In a hatch latch, two steel heels on the handle slide and press on a nylon housing every time it is opened or shut. This part goes between them.

- Shaft through the middle: 9.525 mm in diameter, turning and sliding.
- The heels straddle the shaft: 10.2 mm apart inside, 18.5 mm outside. The handle turns with the shaft, so they may press at any angle.
- Load 220 N, on heel corners of 1.5 mm radius with 8.3 mm total contact length.
- The gap between folded heels and housing is 1.5 mm.
- The housing's flat reaches 11.5 mm from the shaft's axis and has a 10.6 mm hole.
- Greased; salt water gets in.
- One per latch, 20,000 latches a year.

Line contact rules out a plastic washer: 220 N on R1.5 corners gives about 130 MPa on acetal, which has a yield strength of some 65 MPa and in line contact starts to yield at about 1.67 x 65 = 110 MPa. The washer is therefore 316, for the salt water, blanked from hard-rolled strip because this steel cannot be hardened by heat. Between steel faces the pressure is about 770 MPa. Hard strip with a yield strength of some 700 MPa stands that, as it starts to yield at about 1.67 x 700 = 1170 MPa. The heels are soft 316, with about 205 MPa, and start to yield at about 340 MPa, so they will bed in and the contact needs its grease.

The outside is 22 mm. That is wider than the heels at 18.5 mm and stays on the housing's flat. Over the nylon it spreads the load to 220 / 292 = 0.75 MPa on average. The 10 mm bore runs freely on the shaft.

Thickness is 1.5 mm, filling the gap. The outer edge is rounded by 0.4 mm on the handle's side, which is the side where the blanking die rolls the edge over.

CAD program (CadQuery, mm):

```python
"""Thrust washer."""

import cadquery as cq

THRUST_D, THRUST_BORE, THRUST_T, THRUST_EDGE = 22, 10, 1.5, 0.4


def ring_of(outer_d, bore_d, height):
    return cq.Workplane("XY").circle(outer_d / 2).circle(bore_d / 2).extrude(height)


washer = (
    ring_of(THRUST_D, THRUST_BORE, THRUST_T)
    .faces("<Z")
    .edges(cq.selectors.RadiusNthSelector(-1))
    .fillet(THRUST_EDGE)
)

result = washer
```
